- Job: under the deck of a benchtop robot, stop a hand that reaches down through the waste tub's opening from touching mains wiring farther back.
- Floor: the sheet steel base pan, powder coated after assembly. Heights count from its upper face.
- Above: the deck's underside, at 77.2 mm. The deck comes off for service.
- Ends: the pan's side wall and the flanges of an I-shaped rib, 310 mm apart face to face; the rib's web lies 13 mm farther back. The wall meets the floor in a small bend.
- Depth, from the deck's front edge: the opening ends at 169 mm and mains wiring begins at 500 mm.
- No gap wider than 20 mm may remain, so that no hand passes.
- Load: a push of 50 N at the top edge.
- 250 a year.

This is a guard that must stand up from the floor by itself, because the deck above it is removable. I make it an L of 1.52 mm steel, laser cut and bent once, and weld its 20 mm foot to the steel pan before both are powder coated. No screw can then be left out.

The wall is 76.2 mm high and 306 mm long. That leaves 1 mm under the deck, 1 mm at the rib's flanges and about 3 mm at the side wall, where the pan's bend needs room. At the rib's web the gap is 14 mm. All are below the 20 mm allowed.

Pushed with 50 N at its top, the wall bends at the foot. A hand pushes at one spot, and the load spreads sideways on its way down by about as much as the wall is high. The worst spot is an end, where it can spread to one side only: 50 × 76 / (76 × 1.52²/6) = 130 MPa. Mild steel sheet yields at 140 MPa at the least, so the wall holds, though with little to spare there; in the middle the stress is half as high. No stiffening flange is needed along the top edge.

CAD program (build123d, mm):

```python
"""Partition. Welded into the pan; it keeps a hand that reaches through the tub's opening from the mains.

z counts from the bench, and the pan's upper face lies at 42.9; y counts from the deck's front edge.
"""

from build123d import *

GA16 = 1.52
GA14 = 1.9
T5_16 = 7.94
T3_4 = 19.05
PX = (1, 0, 0)
PY = (0, 1, 0)
UP = (0, 0, 1)
INNER = 516  # inner faces of the side frames
BAY = INNER - T3_4  # inner faces of the side plates
PAN_Z = 41
DECK_Z = 128
DECK_SEAM = 177
UNDER = DECK_Z - T5_16
RIBS = (-170, DECK_SEAM)
RIB_W = 30
PARTITION_Y = 200  # under the deck, between the tub's opening and the mains


def outline(*corners):
    """A polygon; a third number rounds that corner."""
    with BuildSketch() as sketch:
        Polygon(*[c[:2] for c in corners], align=None)
        for c in corners:
            if len(c) > 2:
                fillet(sketch.vertices().sort_by_distance((c[0], c[1], 0))[0], c[2])
    return sketch.sketch


def prism(sketch, axis, span, mode=Mode.ADD):
    """Extrudes a sketch along X (drawn in y, z), Y (in x, z) or Z (in x, y)."""
    plane, way = {"X": (Plane.YZ.offset(span[0]), PX), "Y": (Plane.XZ.offset(-span[0]), PY), "Z": (Plane.XY.offset(span[0]), UP)}[axis]
    extrude(plane * sketch, amount=span[1] - span[0], dir=way, mode=mode)


def folded(path, t, axis, span):
    """Sheet of thickness t to the left of a path, its bends at an inside radius of t."""
    runs = [(Vector(b) - Vector(a)).normalized() for a, b in zip(path, path[1:])]
    lefts = [Vector(-run.Y, run.X) for run in runs]
    near, far = [path[0]], [tuple(Vector(path[0]) + lefts[0] * t)[:2]]
    for corner, before, after in zip(path[1:], lefts, lefts[1:]):
        turns_left = before.cross(after).Z > 0
        near.append((*corner, 2 * t if turns_left else t))
        far.append((*tuple(Vector(corner) + (before + after) * t / (1 + before.dot(after)))[:2], t if turns_left else 2 * t))
    prism(outline(*near, path[-1], tuple(Vector(path[-1]) + lefts[-1] * t)[:2], *far[::-1]), axis, span)


floor = PAN_Z + GA14
with BuildPart() as partition:
    folded([(PARTITION_Y, UNDER - 1), (PARTITION_Y, floor), (PARTITION_Y + 20, floor)], GA16, "X", (5 - BAY, RIBS[0] - RIB_W / 2 - 1))

result = partition.part
```
